This part joins a 3.6 kg touch monitor to the post that holds it on a robot, and carries a depth camera under it.

Datum: the centre of the monitor's VESA pattern, on its back face.

- VESA 100: four M4 threads on a 100 x 100 mm square.
- A steel post, 40 mm square, meets the middle of this part from behind. It is level, while the monitor leans back 12°.
- Camera: 90 x 25 x 25 mm, 75 g, with two M3 threads in its back, 45 mm apart from left to right. The middle of its back lies 124 mm down the screen and 27.5 mm behind the datum face. It looks 45° below level, which is 57° below the monitor's own line of sight.
- A visitor pushes backward with 100 N at the monitor's upper corner, 230 mm sideways and 165 mm up.
- Build rate: five a year.

Monitor and camera must keep their angle to each other, so one piece of sheet carries both. It is 3 mm S235, laser-cut, with a single bend, and is welded to the post.

The main square is 122 mm, which leaves 11 mm beyond the centres of the M4 holes. The push gives 23 Nm sideways and 16.5 Nm upright. Between the post's edge and the screws, 30 mm apart, these bend the plate by about 115 and 83 MPa, if only the 40 mm of its width that the post holds is counted. Together that is 198 MPa, which is below the steel's 235 MPa, but only by a sixth.

The camera sits on a tongue, 60 mm wide, that runs down from the plate. It bends back by 57° at 105 mm below the centre, so the camera lies flat on it and needs no bracket of its own. Its two 3.4 mm holes are 7.5 mm from the edges. The VESA screws stand outside the post, where a key reaches them from behind. Plate and post are powder coated together.

The model, in CadQuery:

```python
"""VESA plate. With y down the screen."""

import math

import cadquery as cq

SCREEN_TILT = 12
VESA = 100
VESA_PLATE = 122
VESA_T = 3
DEPTH_CAMERA, DEPTH_SCREWS, DEPTH_DOWN = (90, 25, 25), 45, 45  # behind the screen's lower edge; it looks so far below level
TONGUE_W = 60
TONGUE_L = 105
TONGUE_SEAT = 32
CLEAR = {3: 3.4, 4: 4.5, 5: 5.5, 6: 6.6, 8: 9}  # ISO 273, medium

BEND = math.radians(90 - DEPTH_DOWN + SCREEN_TILT)
TONGUE_KNEE = cq.Plane(
    origin=(0, TONGUE_L, VESA_T / 2),
    xDir=(1, 0, 0),
    normal=(0, -math.sin(BEND), math.cos(BEND)),
)

plate = (
    cq.Workplane("XY")
    .rect(VESA_PLATE, VESA_PLATE)
    .extrude(VESA_T)
    .edges("|Z")
    .fillet(8)
    .faces(">Z")
    .workplane()
    .rect(VESA, VESA, forConstruction=True)
    .vertices()
    .hole(CLEAR[4])
)

# The tongue is bent at an inside radius of one thickness.
tip = TONGUE_SEAT + DEPTH_CAMERA[1] / 2
tip_under = TONGUE_KNEE.toWorldCoords((0, tip, -VESA_T / 2))
tip_over = TONGUE_KNEE.toWorldCoords((0, tip, VESA_T / 2))
miter = VESA_T / 2 * math.tan(BEND / 2)
inside = (TONGUE_L - miter, VESA_T)
outside = (TONGUE_L + miter, 0)
tongue = (
    cq.Workplane("YZ")
    .polyline([(0, 0), outside, (tip_under.y, tip_under.z), (tip_over.y, tip_over.z), inside, (0, VESA_T)])
    .close()
    .extrude(TONGUE_W / 2, both=True)
    .edges("|X")
    .edges(cq.selectors.NearestToPointSelector((0, *inside)))
    .fillet(VESA_T)
    .edges("|X")
    .edges(cq.selectors.NearestToPointSelector((0, *outside)))
    .fillet(2 * VESA_T)
)

depth_holes = (
    cq.Workplane(TONGUE_KNEE)
    .pushPoints([(-DEPTH_SCREWS / 2, TONGUE_SEAT), (DEPTH_SCREWS / 2, TONGUE_SEAT)])
    .circle(CLEAR[3] / 2)
    .extrude(VESA_T, both=True)
)

result = plate.union(tongue).cut(depth_holes)
```
